One of six equal segments that make up the magnet carrier of a six-pole servo rotor.
- Shaft: ground to 40.04 mm, with no keyway here. The six segments fill 144 mm of it.
- Magnets: six around each segment, 24 wide, 23.8 long and 3 thick, curved inside to radius 26.03, glued on.
- To stop the motor from notching, each segment must stand 1.67° further round than the one before it, without a fixture or marks.
- The end rings next to the stack have a recess 49.2 across and 1.2 deep.
- Peak torque 38 Nm over the six; 3000 rpm; about 120 °C.
- 36,000 segments a year.

The magnets' field turns with the rotor, so the core can be solid steel. At 36,000 a year, pressing and sintering gives ribs, pegs and pockets for nothing; only the bore is turned, to 40.00, for a shrink fit on the shaft.

Each segment is 24 long and 52 across. Six ribs, 2.2 wide and 1.2 high, stand between the magnets and leave them less than 0.1 mm of play on each side, so they place the magnets while the glue sets. The ribs stay well below the magnets' outer face.

Two pegs on the front face enter two pockets in the back of the next segment. The pockets sit 1.67° further round than the pegs, so stacking identical parts makes the skew by itself. Pegs are 2.6 across and 1 high with 10° of taper, which lets them leave the press tool, and they fit inside the end ring's recess.

The part in CadQuery (millimetres):

```python
"""Rotor core."""

import math
import cadquery as cq

STACK_L = 144
SLOTS = 36
POLES = 6
SLOT_PITCH = 360 / SLOTS
CORE_D = 52
CORE_BORE = 40
MAGNET_ROWS = 6
MAGNET_PITCH, SKEW_STEP = STACK_L / MAGNET_ROWS, SLOT_PITCH / MAGNET_ROWS
POLE_RIB_W, POLE_RIB_H, POLE_RIB_R = 2.2, 1.2, 0.5  # between the magnets
PEG_D, PEG_H, PEG_CIRCLE, PEG_PLAY, PEG_DRAFT = 2.6, 1, 46, 0.1, 10  # each segment's pegs set the next one a skew step further


def polar(r, angle):
    return r * math.cos(math.radians(angle)), r * math.sin(math.radians(angle))


def bore_cut(bore, length, inner):
    line = [(bore / 2 + inner, 0), (bore / 2, inner), (bore / 2, length - inner), (bore / 2 + inner, length)]
    return (
        cq.Workplane("XZ")
        .polyline([(0, 0), *line, (0, length)])
        .close()
        .revolve(360, (0, 0, 0), (0, 1, 0))
    )


RIB_ANGLE = 180 / POLES


def core_blank():
    """One segment as pressed, before its bore: two pegs in front, their two pockets behind."""
    rib = (
        cq.Workplane("XY")
        .box(2 * POLE_RIB_H, POLE_RIB_W, MAGNET_PITCH, centered=(True, True, False))
        .edges("|Z")
        .fillet(POLE_RIB_R)
    )
    ribs = (
        cq.Workplane("XY")
        .polarArray(CORE_D / 2, RIB_ANGLE, 360, POLES)
        .eachpoint(lambda loc: rib.val().moved(loc))
    )
    pegs, pockets = ([polar(PEG_CIRCLE / 2, first + a) for a in (0, 180)] for first in (RIB_ANGLE, RIB_ANGLE + SKEW_STEP))
    peg_bodies = (
        cq.Workplane("XY")
        .pushPoints(pegs)
        .circle(PEG_D / 2)
        .extrude(-PEG_H, taper=PEG_DRAFT)
    )
    pocket_bodies = (
        cq.Workplane("XY", origin=(0, 0, MAGNET_PITCH))
        .pushPoints(pockets)
        .circle((PEG_D + PEG_PLAY) / 2)
        .extrude(-PEG_H - 0.2, taper=PEG_DRAFT)
    )
    return (
        cq.Workplane("XY")
        .circle(CORE_D / 2)
        .extrude(MAGNET_PITCH)
        .union(ribs)
        .union(peg_bodies)
        .cut(pocket_bodies)
    )


result = core_blank().cut(bore_cut(CORE_BORE, MAGNET_PITCH, 0.4))
```
